When a child leans on this toy rover's head, the roof takes the whole 20 N at its centre. It lies between two side walls 38 mm apart and 2 mm thick, which other screws hold together. Each wall has a 9.95 × 2 mm slot running fore and aft; the point midway between the slots is the datum. The face plate's front is 10 mm ahead of it and should be covered. The walls end 12 mm ahead, and 12 mm behind at roof height. Yearly need: 20,000.

Treat the roof as a beam across the 38 mm between the walls: 20 × 38 / 4 = 190 N mm. In 2 mm plywood 22 mm long the stress is 190 / (22 × 4 / 6) = 13 MPa, which the sheet bears with its face grain across the head.

The same 22 mm reaches 11 mm each way from the slots. That covers the face plate with a 1 mm overhang and keeps both edges inside the walls' outline.

Each end has one 10 mm tab, which carries 10 N at 10 / (10 × 2) = 0.5 MPa. The tabs are plain and fill the walls' full thickness. They need no screw, as the walls are already held. The plate is laser-cut, with 0.5 mm corners.

The model, in CadQuery:

```python
"""Roof. The origin is at the middle of its underside, 1 mm below the datum midway between the slots; y runs rearward, z up."""

import cadquery as cq

PLY = 2  # set to the measured thickness of each batch: the slots follow it
TAB = 10
TAB_LEAD_IN = 0.3
CORNER_R = 0.5
HEAD_W = 38
ROOF_L = 22

ON_UNDERSIDE = (True, True, False)

# one bar across the roof makes the tabs at both ends
tabs = (
    cq.Workplane("XY")
    .box(HEAD_W + 2 * PLY, TAB, PLY, centered=ON_UNDERSIDE)
    .edges("|Z")
    .chamfer(TAB_LEAD_IN)
)

roof = (
    cq.Workplane("XY")
    .box(HEAD_W, ROOF_L, PLY, centered=ON_UNDERSIDE)
    .edges("|Z")
    .fillet(CORNER_R)
    .union(tabs)
)

result = roof
```
